At the rear of a spray gun, this fixed piece holds the knob that limits the needle's stroke. Distances run rearward from the body's rear face, which has an M10 x 1 hole, 13.5 mm deep, in a 13 mm spot face. The knob has an M10 x 1 stem, whose end comes to 2.1 mm when it is screwed shut. A lock ring on the same stem jams against this piece's rear end, which must lie no further out than 10.2 mm. For washing, the needle is drawn out through the piece with its 4.9 mm collar, and a 5 mm spring works inside it. Screwing the knob hard shut pulls the piece rearward with up to 1 kN. The piece stays in the body for good, in the open air of a paint shop; 50,000 a year.

The piece needs one thread outside, one inside, and a clear way through the middle. It is turned from C360 brass and chromed. A 12 mm long M10 stud goes into the body, and the head ends at 10 mm, with a 12.5 mm face for the lock ring.

The head is round and slim, so it is tightened from within: a hexagon, 6.1 mm across flats, is broached right through for a 6 mm key. Collar and spring pass through the same hole. The inner thread ends in a relief that starts at 1.5 mm, which leaves 0.6 mm beyond the knob's end when it is shut.

The neck under the head is the tightest section, 8.7 mm round outside the hexagon: 1,000 N / 27 mm² = 37 MPa, low for this brass.

The model, in OpenSCAD:

```openscad
// Fluid bush.

$fn = 96;
eps = 0.01;

M10 = 10;
M10_RELIEF = 8.7;
PLAY = 0.05;
NECK = 1.5;

// Profile of a threaded end that hangs from a shoulder at z = 0.
function stud(d, relief, length, neck = NECK) = [
    [relief, -length],
    [d, (d - relief) / 2 - length],
    [d, -neck],
    [relief, -neck],
    [relief, 0]
];

// Profile of a square groove that is centred at z.
function groove(d, root, z, width) = [
    [d, z - width / 2],
    [root, z - width / 2],
    [root, z + width / 2],
    [d, z + width / 2]
];

STUD = 12;
FLUID_BUSH_FLOOR = 1.5;
FLUID_BUSH_END = 10;
FLUID_BUSH_KEY = 6;
FLUID_BUSH = concat(
    stud(M10, M10_RELIEF, STUD),
    [[11.8, 0], [11.8, 5], [12.5, 5.4], [12.5, FLUID_BUSH_END]]
);
FLUID_BUSH_IN = concat(
    groove(M10, M10 + 0.2, FLUID_BUSH_FLOOR + 1, 2),
    [[M10, FLUID_BUSH_END + eps]]
);

// Revolves what lies between a profile and the Z axis.
module spin(profile) {
    rotate_extrude()
        polygon(concat(
            [[0, profile[0][1]]],
            [for (p = profile) [p[0] / 2, p[1]]],
            [[0, profile[len(profile) - 1][1]]]
        ));
}

module key() {
    cylinder(d = (FLUID_BUSH_KEY + 2 * PLAY) / cos(30), h = 2 * (STUD + eps), center = true, $fn = 6);
}

difference() {
    spin(FLUID_BUSH);
    spin(FLUID_BUSH_IN);
    key();
}
```
